This rail is one side of the fork that holds the free wheel of a small two-wheel robot; five are needed a year, for indoor use. With x measured inward from the wheel's axle and heights from the centreline of the robot's 12 mm square beam, it takes the M3 axle bolt at x = 0, 1.5 mm up, two M3 cross bolts at x = 60 and 103 on the centreline, whose 4.97 mm pilots reach 11 mm into it from the beam's side and must locate it, and upright M3 bolts at x = 50 and 94.5, 16 mm from the wheel plane, for a shelf and a bracket that also rest on the beam's top, 6 mm up. Its inner face stands 10 mm from the wheel plane, a skid is held on its outer face by 2.2 mm tapping screws at x = 70 and 84, it must end short of the tyre's outer edge at x = -22.5, and it should bear 7.3 N at the axle.

The shelf has to sit level on rail and beam, so the rail is 12 mm high. I use 12 × 12 × 1 mm aluminium tube, sawn to 125 mm, from x = -11 to 114. That ends well inside the tyre and leaves 11 mm beyond the last bolt.

Thin walls would cave in under a tightened bolt. At the axle and at both upright bolts, one wall is therefore opened to 5 mm, so that a sleeve can go in and stand on the opposite wall, which keeps a 3.4 mm hole. The axle's sleeve enters from outside and the upright ones from above.

At x = 60 and 103 the inner wall has reamed 5 mm holes. They fit the 4.97 mm pilots with 0.03 mm of play, so the pilots set the rail's position and the bolts only clamp. The pilots stand on the outer wall, so they also serve as sleeves there. The skid's screws cut their own thread in 1.7 mm pilots in the outer wall.

The weakest section is at x = 50, where top and bottom are both drilled: 7.3 N × 50 mm over about 102 mm³ is 3.6 MPa.

The part in CadQuery (millimetres):

```python
"""Near fork rail: seen from outside (-y), the axle is at the left.
x = 0 is the axle and z = 0 the beam's centreline; y = 0 is the rail's middle, 16 mm from the wheel plane."""

import cadquery as cq

WHEEL_D = 45
AXLE_Z = WHEEL_D / 2
M3_CLEAR = 3.4
TUBE, TUBE_WALL, BEAM_Z = 12, 1, 21
CRUSH_HOLE = 5
RAIL_BOLTS = [60, 103]
RAIL_X = (-11, 114)
SKID_X = 77
SKID_PITCH = 14
SKID_SCREWS, SKID_PILOT = [SKID_X - SKID_PITCH / 2, SKID_X + SKID_PITCH / 2], 1.7
UPRIGHT_X = 103
UPRIGHT_HOLE = 8.5
UPRIGHT_BOLT_X = UPRIGHT_X - UPRIGHT_HOLE
SHELF_X = 50


def drill(plane, d, points, depth, both=False):
    return cq.Workplane(plane).pushPoints(points).circle(d / 2).extrude(depth, both=both)


RAIL_AXLE = [(0, AXLE_Z - BEAM_Z)]
RAIL_ACROSS = [(x, 0) for x in RAIL_BOLTS]
RAIL_UPRIGHT = [(SHELF_X, 0), (UPRIGHT_BOLT_X, 0)]
RAIL_PILOTS = [(x, 0) for x in SKID_SCREWS]

result = (
    cq.Workplane("YZ", origin=(RAIL_X[0], 0, 0))
    .rect(TUBE, TUBE)
    .rect(TUBE - 2 * TUBE_WALL, TUBE - 2 * TUBE_WALL)
    .extrude(RAIL_X[1] - RAIL_X[0])
    .cut(drill("XZ", M3_CLEAR, RAIL_AXLE + RAIL_ACROSS, TUBE, both=True))
    .cut(drill("XY", M3_CLEAR, RAIL_UPRIGHT, TUBE, both=True))
    .cut(drill("XZ", CRUSH_HOLE, RAIL_AXLE, TUBE))
    .cut(drill("XY", CRUSH_HOLE, RAIL_UPRIGHT, TUBE))
    .cut(drill("XZ", CRUSH_HOLE, RAIL_ACROSS, -TUBE))
    .cut(drill("XZ", SKID_PILOT, RAIL_PILOTS, TUBE))
)
```
